Under a lifting deck, this piece holds the top of a 30 mm guide post square to the deck and turned the right way, since a stop pin on the post must face outward. Measured down from the deck pad's spot face, which is 84 mm across with four M8 threads on a 62 mm circle at 45 degrees to the pin, a fixed hood lies at 30 mm when the deck is down, and the post's guide bush at 110 mm when it is up; the post ends in a 27.95 mm neck with an M10 thread in its end and a flat 12.5 mm from its axis, on the pin's side. The bush pushes sideways with 1.5 kN, the stops push the post up with 3 kN or pull it down with up to 7 kN, and 160 are needed a year.

The post is a cantilever, so its root has to be stiff and square: 1.5 kN at 110 mm makes 0.17 kNm. A hub 44 mm across with a 28 mm socket has 7.0 cm³, so it sees under 30 MPa, set screw hole included.

The neck enters 14 mm and bears on the socket's floor, which takes the push of the lower stop. An M10 countersunk screw through the 12 mm of metal above takes the pull, and its head sinks flush so that the flange lies flat on the pad. An M6 set screw on the post's flat turns the pin outward.

The hub ends 26 mm down, 4 mm short of the hood. The flange is 80 mm across, inside the spot face, and 10 mm thick.

Socket and seating face must be square to each other, which makes it a turned part. It comes from C45 bar, with the screw holes drilled after.

CAD program (build123d, mm):

```python
"""Post flange. z is the height above the floor with the deck down, so the pad's spot face is at z = 355; +x points outward."""

import math
from build123d import *

DECK_Z = 380
DECK_T = 6
PAD_T = 20
SKIM = 1
FLANGE_T = 10
DECK_PAD_Z = DECK_Z - DECK_T - PAD_T + SKIM
POST_NECK = 28
POST_SOCKET = 14
POST_FLANGE, POST_HUB, POST_HUB_H, POST_CIRCLE = 80, 44, 26, 62
POST_Z1 = DECK_PAD_Z - POST_HUB_H + POST_SOCKET
POST_SET_Z = POST_Z1 - POST_SOCKET / 2
CLEAR = {3: 3.4, 4: 4.5, 5: 5.5, 6: 6.6, 8: 9, 10: 11, 12: 13.5}  # ISO 273
CUT = Mode.SUBTRACT


def rounded(corners):
    """A closed outline through (x, y) or (x, y, radius)."""
    points, edges, ends = [Vector(*c[:2]) for c in corners], [], []
    for k, corner in enumerate(corners):
        here, radius = points[k], corner[2] if len(corner) > 2 else 0
        back, on = (points[k - 1] - here).normalized(), (points[(k + 1) % len(points)] - here).normalized()
        half = math.radians(back.get_angle(on)) / 2
        run = radius / math.tan(half) if radius else 0
        ends.append((here + back * run, here + on * run))
        if radius:
            edges.append(Edge.make_three_point_arc(ends[-1][0], here + (back + on).normalized() * (radius / math.sin(half) - radius), ends[-1][1]))
    edges += [Edge.make_line(a[1], b[0]) for a, b in zip(ends, ends[1:] + ends[:1]) if (a[1] - b[0]).length > 1e-6]
    face = Face(Wire(edges))
    return face if face.normal_at().Z > 0 else -face


def turned(corners):
    """Half the section of a round piece, through (diameter, z) or (diameter, z, chamfer)."""
    points, out = [Vector(c[0] / 2, c[1]) for c in corners], []
    for k, corner in enumerate(corners):
        sides = (points[k - 1], points[(k + 1) % len(points)])
        out += [points[k] + (p - points[k]).normalized() * corner[2] for p in sides] if len(corner) > 2 else [points[k]]
    return Plane.XZ * rounded([(p.X, p.Y) for p in out])


def boss(d, z0, z1, at=((0, 0),), mode=Mode.ADD):
    with Locations(*[(x, y, (z0 + z1) / 2) for x, y in at]):
        Cylinder(d / 2, z1 - z0, mode=mode)


def bore(d, z0, z1, at=((0, 0),)):
    boss(d, z0, z1, at, CUT)


def rod(d, start, way, length, mode=Mode.ADD):
    add(Solid.make_cylinder(d / 2, length, Plane(start, z_dir=way)), mode=mode)


def countersunk(d, start, way, length, sunk=0):
    """A clearance hole for ISO 10642, whose head lies so far under the face."""
    head = 2.24 * d + 2 * sunk
    hole = Solid.revolve(turned([(0, -1), (head, -1), (head, 0), (CLEAR[d], (head - CLEAR[d]) / 2), (CLEAR[d], length), (0, length)]), 360, Axis.Z)
    add(Plane(start, z_dir=way) * hole, mode=CUT)


def circle(d, count, first=45):
    return [(d / 2 * math.cos(a), d / 2 * math.sin(a)) for k in range(count) for a in [math.radians(first + 360 * k / count)]]


with BuildPart() as holder:
    low, under = DECK_PAD_Z - POST_HUB_H, DECK_PAD_Z - FLANGE_T
    revolve(turned([(POST_NECK, low, 1), (POST_HUB, low, 1), (POST_HUB, under), (POST_FLANGE, under, 1), (POST_FLANGE, DECK_PAD_Z, 0.5), (0, DECK_PAD_Z), (0, POST_Z1), (POST_NECK, POST_Z1)]))
    countersunk(10, (0, 0, DECK_PAD_Z), (0, 0, -1), POST_HUB_H)
    bore(CLEAR[8], under, DECK_PAD_Z, circle(POST_CIRCLE, 4))
    rod(6, (0, 0, POST_SET_Z), (1, 0, 0), POST_HUB, CUT)

result = holder.part
```
